At the tail end of a bolted toy jet, one piece must join both tail strips, hold the end of the spine, and offer a spare bolt hole on each side for a child's own additions.

Heights are measured down from the spine's underside, and widths from the middle plane. The spine is 12 mm wide, with an M3.5 screw in the middle. The tail strips are 12 mm wide and stand on edge, with inner faces at 7.7 mm to either side and M3.5 screws 7.2 mm down, so their lower edges lie 13.2 mm down. A battery box starts 15 mm down; its top is flat to 8 mm either side of the middle, then rounds off at a 9.2 mm radius. The spare holes belong 15.4 mm out, below the strips, in faces parallel to the spine. They stay empty in this build.

The load is the toy's weight of 3.2 N when it is lifted by the tail. Yearly need: 30,000.

The spare holes must lie below the strips but above the box, in a gap of 1.8 mm. That decides the shape: a hat in 0.8 mm DC01 steel, with a web under the spine, two legs between the strips, and an ear turned outward from the foot of each leg.

The legs stand 15.4 mm apart outside, to meet the strips. Each ear's upper face is 13.8 mm down, which leaves the strip's lower edge clear of the 0.6 mm bend. Its lower face is at 14.6 mm, 0.4 mm above the box. Thicker sheet would soon use up that gap.

The holes in the web and legs are 4.2 mm, for M3.5 screws. Each ear's spare hole is a slot of the same width, from 15.4 to 18.2 mm out, and the ears end in 6 mm radii, 24.2 mm from the middle. A round hole at 15.4 mm couldn't take a bolt while the box is on: an M3.5 nut is 2.8 mm high and has only 1.5 mm of room there at its inner flat, and a 2.2 mm screw head just touches the box as well. At the slot's outer end the nut's corners clear the box by just under 0.4 mm. With an added 0.8 mm strip on top of the ear, the end of a 6 mm screw clears it by 0.7 mm. The slot's inner end keeps the 15.4 mm asked for, but a nut fits under it only with the box off. A progressive die suits the number: it bends the ears first, then the legs the other way.

The model, in build123d:

```python
"""Tail bracket. A hat: web on z = 0, two legs, and an ear outward from each. z = 0 is the spine's underside, and z points down."""

from math import cos, pi, radians, sin
from build123d import *

WIDTH = 12
HOLE = 4.2
SHEET = 0.8
BEND_R = 0.6
END_R = WIDTH / 2
HOLE_SET = 7.2  # from a bracket's outer face to the first hole of its leg
DOUBLE_WIDTH = 13.8
NOSE_WIDTH = DOUBLE_WIDTH + 2 * SHEET
EAR_DROP = END_R + BEND_R + SHEET  # underside of a foot that passes below a strip
EAR_SLOT = (15.4, 18.2)  # ends of each ear's slot, from the middle; with the battery box on, a nut fits only at the outer end
SIDES = (-1, 1)


def walk(runs, start=(0, 0), heading=0, upto=None):
    """Point and heading reached along a path of straights and arcs, at its end or after upto."""
    x, y = start
    left = sum(length for length, _ in runs) if upto is None else upto
    for length, turn in runs:
        step = max(min(length, left), 0)
        swing = turn * step / length
        chord = 2 * step / radians(swing) * sin(radians(swing) / 2) if swing else step
        x, y = x + chord * cos(radians(heading + swing / 2)), y + chord * sin(radians(heading + swing / 2))
        heading, left = heading + swing, left - step
    return (x, y), heading


def ribbon(runs, thickness, start=(0, 0), heading=0):
    """Side view of a bent strip whose middle follows the runs."""

    def edge(s, side):
        (x, y), h = walk(runs, start, heading, s)
        return x - side * thickness / 2 * sin(radians(h)), y + side * thickness / 2 * cos(radians(h))

    with BuildSketch() as section:
        with BuildLine():
            s = 0
            for length, turn in runs:
                for side in SIDES:
                    if turn:
                        ThreePointArc(edge(s, side), edge(s + length / 2, side), edge(s + length, side))
                    else:
                        Line(edge(s, side), edge(s + length, side))
                s += length
            Line(edge(0, -1), edge(0, 1))
            Line(edge(s, -1), edge(s, 1))
        make_face()
    return section.sketch


bend, depth = pi / 2 * (BEND_R + SHEET / 2), HOLE_SET + EAR_DROP
corner = BEND_R + SHEET
ear, leg = EAR_SLOT[1] + END_R - NOSE_WIDTH / 2 - BEND_R, depth - 2 * corner
half = [(ear, 0), (bend, -90), (leg, 0), (bend, 90)]
runs = [*half, (NOSE_WIDTH - 2 * corner, 0), *half[::-1]]
with BuildPart() as part:
    with BuildSketch(Plane.YZ):
        add(ribbon(runs, SHEET, (-EAR_SLOT[1] - END_R, depth - SHEET / 2)))
    extrude(amount=WIDTH / 2, both=True)
    with BuildSketch():
        SlotCenterToCenter(2 * EAR_SLOT[1], WIDTH, rotation=90)
        Circle(HOLE / 2, mode=Mode.SUBTRACT)
        with Locations([(0, side * sum(EAR_SLOT) / 2) for side in SIDES]):
            SlotCenterToCenter(EAR_SLOT[1] - EAR_SLOT[0], HOLE, rotation=90, mode=Mode.SUBTRACT)
    extrude(amount=depth, mode=Mode.INTERSECT)
    with Locations(Plane.XZ * Pos(0, HOLE_SET)):
        Cylinder(HOLE / 2, NOSE_WIDTH, mode=Mode.SUBTRACT)

result = part.part
```
